This part closes a roller feeder from above and carries a press cylinder and a sensor. Datum: the roller's stop position, on the housing's top face.

- Housing: M5 threads at (21, ±32). Its open channel spans x = -4 to 12, y = -41 to 37.
- A shuttle slides in the channel 0.1 mm below the datum face; nothing may reach down into its way.
- Press cylinder at (0, -25), pointing down: M10 nose, 8 mm long. At rest its rod ends 19 mm below its shoulder. Stroke 25 mm, force 36 N. The roller is home when the rod's tip is 21 mm below the datum face.
- Laser sensor at (0, 0): M8 x 1 barrel with a lock nut, looking down.
- 20 a year.

The cylinder's rod sets the thickness. At rest it ends 19 mm below its shoulder, so a 20 mm plate keeps the tip 1 mm above the shuttle's way. Under a plate thinner than 18.9 mm the shuttle would strike it. The rod then needs 22 of its 25 mm to seat the roller, which leaves 3 mm in hand.

The same thickness gives the sensor's M8 x 1 thread a long hold and shelters its face. Both threads go right through, so each device simply screws in from above.

At 40 x 94 mm the plate covers the whole channel. Two M5 screws at x = 21 hold it, clear of the shuttle, and 36 N is little for them. No face slides on it under load, so aluminium will do: 6061 plate, laser cut, then drilled and tapped in a jig so that cylinder and sensor stand in the right place to each other. It is left bare.

The part in FreeCAD (millimetres):

```python
"""Escapement lid."""

import FreeCAD as App
import Part
from FreeCAD import Vector

CLEAR = {5: 5.5}
CENTRE = [(0, 0)]

ESCAPE_WALL = 10
ESCAPE_RAM_STROKE = 25
ESCAPE_T = 20
ESCAPE_Y = (-48, 46)
DROP = (0, -ESCAPE_RAM_STROKE)
ESCAPE_LID_SCREWS = [(21, -32), (21, 32)]
# spots and diameter of the through holes: screw clearance, M10, M8 x 1
ESCAPE_LID_HOLES = [(ESCAPE_LID_SCREWS, CLEAR[5]), ([DROP], 10), (CENTRE, 8)]


def drill(piece, *groups):
    """Takes through holes out of the piece."""
    tools = []
    for spots, d in groups:
        tools += [Part.makeCylinder(d / 2, ESCAPE_T + 2, Vector(x, y, -1)) for x, y in spots]
    return piece.cut(tools)


def panel(x0, x1, y0, y1, thickness, radius=2):
    """A flat piece on z = 0 with round corners."""
    box = Part.makeBox(x1 - x0, y1 - y0, thickness, Vector(x0, y0, 0))
    corners = [e for e in box.Edges if e.BoundBox.ZLength > thickness / 2]
    return box.makeFillet(radius, corners)


result = drill(panel(-ESCAPE_WALL, 30, *ESCAPE_Y, ESCAPE_T), *ESCAPE_LID_HOLES)
Part.show(result)
```
